Each side of a leg exerciser's frame swings on a fixed pin at the hip end. The pin stands out from one side of an upright hinge plate.

Distances run from the plate's inner face.

- Hinge plate: steel, 6 mm thick, with a 10 mm hole opened to 12 mm at 90 degrees on the outer face. Nothing may stand proud there.
- Swinging hub: two flanged polymer bushes of 10.03 mm bore, 24.6 mm long over their flanges. It must turn freely with little end play.
- A 15 mm washer, 1.2 mm thick, closes the inner end under an M5 x 10 screw.
- Bending moment at the plate's face: up to 8.7 N m, with the drive stalled and the slings pulling inward.
- Wiped with disinfectant.
- 1,200 a year.

A one-sided pin is most stressed where it leaves the plate. At 9.95 mm diameter, 8.7 N m gives 90 MPa, a wide margin in S355, which also welds well.

The journal is 25 mm long against 24.6 mm of bushes. The washer therefore tightens on the pin's end and leaves the hub 0.4 mm of play. The 9.95 mm diameter leaves room for plating inside the 10.03 mm bushes.

In the plate the pin grows to 10.03 mm, a press fit that holds it square for welding. Its outer end flares to 12 mm to fill the countersink, so the weld can be dressed flush.

The M5 thread is 11 mm deep, enough for the screw, and its drilled end stops well short of the loaded root. Everything is round about one axis, so it is turned from bar. Nickel plating follows welding.

CAD program (CadQuery, mm):

```python
"""Hip pin. Its seat is pressed into the hinge plate, whose inner face is z = 0; the stalled drive and the slings bend it to 90 MPa."""

import cadquery as cq

HINGE_T = 6
HIP_PIN_D = 10
HIP_PIN_L = 25
HIP_PIN_HEAD = 12
HIP_PIN_THREAD = 11
TAP_DRILL = {2.5: 2.05, 3: 2.5, 4: 3.3, 5: 4.2, 6: 5.0, 8: 6.8}
PITCH = {2.5: 0.45, 3: 0.5, 4: 0.7, 5: 0.8, 6: 1.0, 8: 1.25}


def turned(profile):
    """The solid of a half section of points (radius, z)."""
    return cq.Workplane("XZ").polyline(profile).close().revolve(360, (0, 0), (0, 1))


def tapped(size, depth):
    """The room of a blind tapped hole: the thread, and the tap drill three pitches deeper."""
    r, core, end = size / 2, TAP_DRILL[size] / 2, depth + 3 * PITCH[size]
    return turned([(0, 0.5), (r, 0.5), (r, -depth), (core, -depth), (core, -end), (0, -end - 0.6 * core)])


HIP_PIN_R = HIP_PIN_D / 2
HIP_PIN_PROFILE = [(0, -HIP_PIN_L), (HIP_PIN_R - 0.525, -HIP_PIN_L), (HIP_PIN_R - 0.025, 0.5 - HIP_PIN_L), (HIP_PIN_R - 0.025, 0), (HIP_PIN_R + 0.015, 0.5),
                   (HIP_PIN_R + 0.015, HINGE_T - (HIP_PIN_HEAD - HIP_PIN_D) / 2), (HIP_PIN_HEAD / 2, HINGE_T), (0, HINGE_T)]

result = turned(HIP_PIN_PROFILE).cut(
    tapped(5, HIP_PIN_THREAD).rotate((0, 0, 0), (1, 0, 0), 180).translate((0, 0, -HIP_PIN_L))
)
```
